Port half of a pneumatic vane actuator's housing. Sizes in mm, from the shaft axis and down from the seam; ports face front.
- Chamber: bore 33, depth 15.5, corner radius 2; mouth 0.3 wider in radius, over 1.1, for the seals.
- Shaft 8, O-ring 8×1.5, 0.5 ring, then a 16×5 bearing starting at 19, loaded 347 N sideways.
- Two 4×16 dowels for the stopper between the ports, 4 either side of centre, 12.2 forward, standing 12 into the chamber; 180 N together.
- Upper half: outline 50 round, port pad 25 wide at 25.1; O-ring 35×1; M4×25 screws on a 43 circle, at the rear and 60° either side of front, entering it by 8; 3×10 pins on a 42.6 circle, 102° either side.
- M5 ports 14 apart, at 8; air enters 7.8 off centre.
- Switch unit: face at 22, pilot 20 h9×2, M5 threads on the 43 circle, front and ±120°.

1.0 MPa, 60 °C; 20,000 yearly.

At 20,000 a year a die pays for the outline, pad, notches and pockets, so I cast it in A380 and cut only the chamber, sealing faces, seats and holes.

M4×25 screws that enter the upper half by 8 mm need their seats 17 mm from the seam. That makes notches 5 mm deep, which also sink the heads. About 2.6 mm of metal stays between the notches and the chamber's rounded corner.

The seam groove, 1.3 × 0.8 mm, squeezes the O-ring by 20%. Outside it, 0.85 mm of land stands before the screw holes. Inside it, a 0.4 mm ridge closes on the upper half, so that air can't bypass the vane.

The bearing seat is 0.012 mm tight, since aluminium grows more than steel towards 60 °C. The pilot doubles as the wall round the bearing's outer 2 mm. From each port a 2 mm passage, set 0.8 mm outward, reaches the bore where the air is wanted.

The part in CadQuery (millimetres):

```python
"""Lower body. Seam face at z = 0, bottom face at +z; it is fitted the other way up."""

from math import cos, hypot, radians, sin, tan
import cadquery as cq

body_d = 50
lower_h = 22
body_draft = 1
edge_r = 1
seam_chamfer = 0.2
pad_w = 25
pad_face = 25.1  # from the axis, at the seam
pad_depth = 6  # reaches back into the wall
pad_blend = 0.5
lower_pad_h = 17
body_pilot_d = 20  # round the bearing; it centres the switch unit
body_pilot_h = 2
pilot_play = 0.03  # h9 in H8
lead_in = 0.3
bolt_circle = 43
bolt_count = 6
front = -90  # direction of the ports
thread_d = 5  # M5
thread_pitch = 0.8
end_thread_h = 8  # of full thread, for a switch unit; blind, so that the holes stay clear of the seam
tap_lead = 2.5  # pitches that a tap goes past the full thread
tap_room = 1.5  # pitches that the drill goes past the tap
drill_angle = 140
body_screw_hole = 4.3  # close fit
body_notch_w = 8.5
body_notch_h = 5
core_draft = 1.5
pocket_circle = 42.6
pocket_w = 3.2
pocket_h = 9.5
cast_r = 0.8
root_r = 0.5  # small inside corners of castings and mouldings
pocket_arc = 27
short_pocket_arc = 10  # beside the ports and the locating pins
pin_pocket_angle = 82  # to each side of the front
port_pocket_angle = 42  # to each side of the front
bottom_pocket_arc = 16  # in the bottom face, between the notches
bottom_pocket_h = 4
port_pitch = 14
port_drop = 8  # under the seam
port_thread_h = 5  # of full thread
passage_d = 2
passage_shift = 0.8  # outward from the port's axis, to open beside the stopper
passage_h = 12
bore_d = 33
half_depth = 15.5
bore_corner_r = 2
bore_lead = (0.3, 1.1)  # across and along, 15 degrees; both seals swell to fill the vee that this leaves at the seam
body_ring_d = 35
body_ring_cord = 1
body_groove_w = 1.3  # the ring lies against its outer wall
body_groove_h = 0.8
pin_d = 3  # m6
pin_angle = 102  # to each side of the front
pin_seat_d = 3.02  # reamed, a slip fit: the blind holes keep the pins in
pin_seat_h = 5.5
ream_stock = 0.2  # drilled so much under the pin
ream_margin = 0.5  # drilled so much deeper than reamed
shaft_hole_d = 8.2
land_t = 1  # between chamber and gland
gland_d = 10.5
gland_h = 2
gland_lead = (0.35, 0.6)  # across and along
backup_t = 0.5
bearing_d = 16  # 688ZZ, static rating 710 N; it takes 347 N at the highest pressure and the full side load
bearing_grip = 0.012  # N6: still tight at 60 C, and it leaves the bearing some play
dowel_d = 4  # m6, hardened; two in the floor and two in the roof
dowel_pitch = 8
dowel_y = -12.2
dowel_seat_d = 3.98  # reamed, a press fit
dowel_seat_h = 4
gland_z = half_depth + land_t  # these from the seam, which is the middle of the chamber
backup_z = gland_z + gland_h
bearing_z = backup_z + backup_t
pilot_top = lower_h + body_pilot_h
notch_z = lower_h - body_notch_h
body_groove_d = body_ring_d + 2 * body_ring_cord
port_y = -pad_face + port_drop * tan(radians(body_draft))
port_normal = (0, -cos(radians(body_draft)), sin(radians(body_draft)))
bolt_step = 360 / bolt_count


def polar(r, angle):
    """The point at that radius and angle about the axis."""
    return r * cos(radians(angle)), r * sin(radians(angle))


rear_pockets = [(-front + side * bolt_step / 2, pocket_arc) for side in (-1, 1)]
pin_pockets = [(front + side * pin_pocket_angle, short_pocket_arc) for side in (-1, 1)]
lower_pockets = rear_pockets + pin_pockets + [(front + side * port_pocket_angle, short_pocket_arc) for side in (-1, 1)]
pin_spots = [polar(pocket_circle / 2, front + side * pin_angle) for side in (-1, 1)]
bolt_spots = [polar(bolt_circle / 2, front + bolt_step * k) for k in range(bolt_count)]
free_spots = bolt_spots[::2]
body_screw_spots = bolt_spots[1::2]
dowel_spots = [(side * dowel_pitch / 2, dowel_y) for side in (-1, 1)]
port_spots = [(side * port_pitch / 2, 0) for side in (-1, 1)]  # these in the plane of the pad's face
passage_spots = [(side * (port_pitch / 2 + passage_shift), 0) for side in (-1, 1)]


def turned(points, angle=360):
    """The solid that the enclosed (radius, z) points give when revolved about Z."""
    return cq.Workplane("XZ").polyline(points).close().revolve(angle, (0, 0, 0), (0, 1, 0))


def at_spots(workplane, spots, tool):
    """Copies of a tool at points of a workplane."""
    shape = tool.val()
    return workplane.pushPoints(spots).eachpoint(lambda loc: shape.moved(loc), True)


def wall_pocket(angle, arc, depth):
    """A drafted pocket along the wall's middle, from a face at z = 0 upward."""
    r = pocket_circle / 2
    half_w = pocket_w / 2
    top_half_w = half_w - depth * tan(radians(core_draft))
    middle = turned([(r - half_w, 0), (r + half_w, 0), (r + top_half_w, depth), (r - top_half_w, depth)], arc)
    round_end = turned([(0, 0), (half_w, 0), (top_half_w, depth), (0, depth)], 180)
    first_end = round_end.rotate((0, 0, 0), (0, 0, 1), 180).translate((r, 0, 0))
    last_end = round_end.translate((r, 0, 0)).rotate((0, 0, 0), (0, 0, 1), arc)
    return (
        middle.union(first_end)
        .union(last_end)
        .faces(">Z").edges().fillet(cast_r)
        .rotate((0, 0, 0), (0, 0, 1), angle - arc / 2)
    )


def cast_shell(height, pad_h, pockets):
    """What both body halves share: drum, port pad and wall pockets. The seam is z = 0."""
    slope = tan(radians(body_draft))

    def on_drum(p):
        return p.y < -pad_w / 2 and abs(hypot(p.x, p.y) - (body_d / 2 - p.z * slope)) < 0.01

    pad = (
        cq.Workplane("XY", origin=(0, -pad_face + pad_depth / 2, 0))
        .rect(pad_w, pad_depth)
        .extrude(pad_h, taper=body_draft)
        .edges()
        .filter(lambda e: e.Center().z > edge_r and e.Center().y < -pad_face + pad_depth - edge_r)
        .fillet(edge_r)
    )
    shell = (
        cq.Workplane("XY")
        .circle(body_d / 2)
        .extrude(height, taper=body_draft)
        .faces(">Z").edges().fillet(edge_r)
        .union(pad)
        # where the pad meets the drum
        .edges()
        .filter(lambda e: e.Center().z > edge_r and on_drum(e.startPoint()) and on_drum(e.endPoint()))
        .fillet(pad_blend)
        .faces("<Z").edges().chamfer(seam_chamfer)
    )
    for angle, arc in pockets:
        shell = shell.cut(wall_pocket(angle, arc, pocket_h))
    return shell


def bottom_core():
    """One of six notches in the lower body's rim, which sink the screw heads, and the pocket beside it."""
    notch = (
        cq.Workplane("XY", origin=(0, 0, notch_z))
        .center((bolt_circle + body_notch_w) / 2, 0)
        .slot2D(2 * body_notch_w, body_notch_w)
        .extrude(body_notch_h, taper=-core_draft)
        .faces("<Z").edges().fillet(root_r)
        .rotate((0, 0, 0), (0, 0, 1), front)
    )
    pocket = (
        wall_pocket(front + bolt_step / 2, bottom_pocket_arc, bottom_pocket_h)
        .rotate((0, 0, 0), (0, 1, 0), 180)
        .translate((0, 0, lower_h))
    )
    return notch.union(pocket)


def chamber_points():
    """Half of the chamber from the seam inward: lead-in, bore, end wall, and the lead-in of the shaft's hole."""
    across, along = bore_lead
    return [(bore_d / 2 + across, 0), (bore_d / 2, along), (bore_d / 2, half_depth), (shaft_hole_d / 2 + lead_in, half_depth), (shaft_hole_d / 2, half_depth + lead_in)]


def seat_points():
    """From the pilot's end inward: bearing seat, the shoulder that its outer ring stops on, and the O-ring's gland."""
    across, along = gland_lead
    seat_r = (bearing_d - bearing_grip) / 2
    return [(seat_r + lead_in, pilot_top), (seat_r, pilot_top - lead_in), (seat_r, bearing_z), (gland_d / 2 + across, bearing_z), (gland_d / 2, bearing_z - along),
            (gland_d / 2, gland_z), (shaft_hole_d / 2, gland_z)]


def pin_hole(diameter, seat_d, depth):
    """A blind, reamed hole from z = 0 upward, with its lead-in."""
    seat_r = seat_d / 2
    drill_r = (diameter - ream_stock) / 2
    return turned([(0, -lead_in), (seat_r + 2 * lead_in, -lead_in), (seat_r, lead_in), (seat_r, depth),
                   (drill_r, depth), (drill_r, depth + ream_margin), (0, depth + ream_margin)])


def tapped_depths(pitch, full_h):
    """How deep tap and drill go for so much full thread."""
    return full_h + tap_lead * pitch, full_h + (tap_lead + tap_room) * pitch


def tapped_hole(diameter, pitch, full_h, pointed=True):
    """A blind thread from z = 0 upward."""
    tap_h, drill_h = tapped_depths(pitch, full_h)
    drill_r = (diameter - pitch) / 2
    tip_h = drill_r / tan(radians(drill_angle / 2)) if pointed else 0
    return turned([(0, 0), (diameter / 2, 0), (diameter / 2, tap_h), (drill_r, tap_h), (drill_r, drill_h), (0, drill_h + tip_h)])


def bored_half(shell):
    """What is cut alike in both halves: pilot, chamber, gland, bearing seat, and the holes for pins and dowels."""
    pilot = (
        cq.Workplane("XY", origin=(0, 0, lower_h))
        .circle((body_pilot_d - pilot_play) / 2)
        .extrude(body_pilot_h)
        .faces(">Z").edges().chamfer(lead_in)
    )
    cavity = (
        turned([(0, 0), *chamber_points(), *reversed(seat_points()), (0, pilot_top)])
        .edges("%CIRCLE")
        .filter(lambda e: abs(e.radius() - bore_d / 2) < 1e-3 and abs(e.Center().z - half_depth) < 1e-3)
        .fillet(bore_corner_r)
    )
    return (
        shell.union(pilot)
        .cut(cavity)
        .cut(at_spots(cq.Workplane("XY"), pin_spots, pin_hole(pin_d, pin_seat_d, pin_seat_h)))
        .cut(at_spots(cq.Workplane("XY", origin=(0, 0, half_depth)), dowel_spots, pin_hole(dowel_d, dowel_seat_d, dowel_seat_h)))
    )


body = bored_half(cast_shell(lower_h, lower_pad_h, lower_pockets))
core = bottom_core()
for k in range(bolt_count):
    body = body.cut(core.rotate((0, 0, 0), (0, 0, 1), bolt_step * k))

# groove for the body O-ring
body = body.cut(cq.Workplane("XY").circle(body_groove_d / 2).circle(body_groove_d / 2 - body_groove_w).extrude(body_groove_h))

body = body.cut(cq.Workplane("XY").pushPoints(body_screw_spots).circle(body_screw_hole / 2).extrude(lower_h))

# M5, for a switch unit
end_thread = tapped_hole(thread_d, thread_pitch, end_thread_h).rotate((0, 0, 0), (1, 0, 0), 180)
body = body.cut(at_spots(cq.Workplane("XY", origin=(0, 0, notch_z)), free_spots, end_thread))

# Ports, square to the drafted pad
port_plane = cq.Plane(origin=(0, port_y, port_drop), xDir=(1, 0, 0), normal=tuple(-c for c in port_normal))
body = body.cut(at_spots(cq.Workplane(port_plane), port_spots, tapped_hole(thread_d, thread_pitch, port_thread_h, pointed=False)))
body = body.cut(cq.Workplane(port_plane).pushPoints(passage_spots).circle(passage_d / 2).extrude(passage_h))

result = body
```
